Please design the fixed guide that holds a battery drawer's slides and its socket in a welded steel vehicle chassis. Datum: middle of the guide's rear end, on the chassis floor's top face; x forward.

- The chassis floor starts at x 132. A bulkhead at x 139 to 141 has an opening 209.4 wide for the guide.
- Two telescopic slides, 300 long, 26.5 high and 12.7 thick, flank a drawer 181 wide. Their M4 screws sit at x 12, 37 and 258, 31.5 up.
- The battery socket mounts on a face at x 275, centred 59.5 up. It needs a 41 by 23 opening and M4 screws 56 apart, and takes about 25 N as the plug mates.
- Drawer and battery weigh 8 kg. Fully out, their centre lies 143 behind the datum.

Dry indoor use; 300 a year.

The guide overhangs the chassis floor by 132 mm, so the open drawer decides its section: 8 kg × 9.81 × 0.275 m = 21.6 Nm at the floor's edge. I bend it from 1.5 mm S235, which welds to floor and bulkhead and is coated with them. The two side walls, 46 mm high, take that moment at about 20 MPa and cover the full height of the slides.

Outer width is 209.4 mm: drawer, two slides and two walls. The bulkhead's opening has the same 209.4 mm, which leaves no gap, and a guide folded slightly wide won't go in. The guide can't be narrower without pinching the slides, so I ask the bulkhead's designer to cut the opening 210.4 mm wide; the weld bridges the 0.5 mm a side. The front wall carries the socket. It is only 160 mm wide at its foot, because the 300 mm slides run on past it, and it narrows upward to 80 mm at a height of 84 mm. Its opening and screw holes are cut in the flat with the slide holes, so plug and drawer line up from one blank. The sole is cut out to a frame, since the drawer hangs on the slides and never rests on it.

The model, in CadQuery:

```python
"""Battery guide."""

import cadquery as cq

CLEARANCE = 25
CLEAR = {3: 3.4, 4: 4.5, 5: 5.5, 6: 6.6, 8: 9}
PAN_T = 1.5
FLOOR_Z = CLEARANCE + PAN_T
DRAWER_W = 181
SLIDE_T = 12.7
SLIDE_Z = 58
OUTER_SCREWS = (12, 37, 258)
GUIDE_L = 275
GUIDE_SIDE = 46
GUIDE_END = 84
GUIDE_END_W = 160
GUIDE_T = 1.5
GUIDE_W = DRAWER_W + 2 * SLIDE_T + 2 * GUIDE_T
SOCKET_Z, SOCKET_SCREWS = 86, 56


def mirrored(half):
    """An outline from its right half."""
    return [*half, *[(-x, y) for x, y in reversed(half)]]


t, edge, end = GUIDE_T, GUIDE_W / 2 - 2 * GUIDE_T, GUIDE_L - 2 * GUIDE_T
lap = 10  # of the end flange's foot in the floor

# The floor with its two side walls, bent at an inside radius of one thickness
inside = (
    cq.Workplane("XY", origin=(0, 0, t))
    .box(end, GUIDE_W - 2 * t, GUIDE_SIDE, centered=(False, True, False))
    .edges("|X and <Z")
    .fillet(t)
)
window = (
    cq.Workplane("XY", origin=(end / 2, 0, 0))
    .box(end - 40, 2 * edge - 28, 4 * t)
    .edges("|Z")
    .fillet(12)
)
slide_holes = (
    cq.Workplane("XZ")
    .pushPoints([(x, SLIDE_Z - FLOOR_Z) for x in OUTER_SCREWS])
    .circle(CLEAR[4] / 2)
    .extrude(GUIDE_W, both=True)
)
guide = (
    cq.Workplane("XY")
    .box(end, GUIDE_W, GUIDE_SIDE, centered=(False, True, False))
    .edges("|X and <Z")
    .fillet(2 * t)
    .cut(inside)
    .edges("|Y and >Z")
    .fillet(4)
    .cut(window)
    .cut(slide_holes)
)

# The end flange with the socket's opening and screw holes
end_inside = (
    cq.Workplane("XY", origin=(end - lap, 0, t))
    .box(lap + t, GUIDE_W, GUIDE_END, centered=(False, True, False))
    .edges("|Y and >X and <Z")
    .fillet(t)
)
socket_plane = cq.Workplane("YZ", origin=(end, 0, SOCKET_Z - FLOOR_Z))
socket = socket_plane.rect(41, 23).extrude(3 * t).edges("|X").fillet(1)
socket_holes = socket_plane.rarray(SOCKET_SCREWS, 1, 2, 1).circle(CLEAR[4] / 2).extrude(3 * t)
end_flange = (
    cq.Workplane("YZ", origin=(end - lap, 0, 0))
    .polyline(mirrored([(GUIDE_END_W / 2, 0), (GUIDE_END_W / 2, 12 + 2 * t), (40, GUIDE_END)]))
    .close()
    .extrude(lap + 2 * t)
    .edges("|Y and >X and <Z")
    .fillet(2 * t)
    .cut(end_inside)
    .cut(socket)
    .cut(socket_holes)
)

result = guide.union(end_flange)
```
